- A sensor's cable comes down to a robot's tool in a 22 mm hose. This bracket anchors the hose on the arm's side of the sensor, so that the sensor doesn't feel it pull.
- Datum: the tool's centre, on the underside of a round adapter of 100 mm radius.
- Fixing: two M6 threads in that underside, at (±20, -90).
- Below the same face hangs the sensor, 78 mm in radius. It mustn't be touched.
- Hose fitting: thread M25 x 1.5, 12 mm long, with a 4 mm lock nut; hexagon 36 mm. It points up past the adapter's rim, and a spanner must reach it.
- Load: a pull of 200 N on the hose.
- Damp air; 100 a year.

A flat strip is enough, since the fitting can point upward through a hole beyond the rim. The plate is 60 mm wide and runs from 81 to 166 mm from the centre, so it stays 3 mm off the sensor.

The fitting sits at 138 mm. Its hexagon reaches 21 mm at the corners, which leaves 17 mm to the rim for the spanner.

Thickness is bounded from both sides. The 12 mm thread must pass the plate and fill a 4 mm nut, so 8 mm is the most. For strength, 200 N acts 38 mm outside the rim: 7.6 N m on a section of 60 x 5 mm is 30 N/mm². I take 5 mm S355, stiff enough that the hose's tug doesn't make it swing.

All holes are plain, 6.6 and 25.5 mm, so the laser finishes the piece in one go. Corners are rounded to 8 mm for the hands and hoses near it. Zinc plating keeps off the damp.

The part in CadQuery (millimetres):

```python
"""Hose bracket. x and y run from the tool's centre; z = 0 is the plate's underside, and its top, at z = 5, lies against the adapter."""

import cadquery as cq

CLEAR = {3: 3.4, 4: 4.5, 5: 5.5, 6: 6.6, 8: 9, 10: 11, 12: 13.5, 16: 17.5}
BRACKET, BRACKET_THICK, BRACKET_SCREWS = (-30, 30, -166, -81, 8), 5, [(-20, -90), (20, -90)]  # the hose ends on the adapter, so that the sensor doesn't feel it
FITTING_AT = (0, -138)
FITTING_THREAD = 25

u0, u1, v0, v1, r = BRACKET

piece = (
    cq.Workplane("XY")
    .center((u0 + u1) / 2, (v0 + v1) / 2)
    .rect(u1 - u0, v1 - v0)
    .extrude(BRACKET_THICK)
    .edges("|Z")
    .fillet(r)
    .faces(">Z")
    .workplane(origin=(0, 0, BRACKET_THICK))
    .pushPoints(BRACKET_SCREWS)
    .hole(CLEAR[6])
    .faces(">Z")
    .workplane(origin=(0, 0, BRACKET_THICK))
    .pushPoints([FITTING_AT])
    .hole(FITTING_THREAD + 0.5)
)

result = piece
```
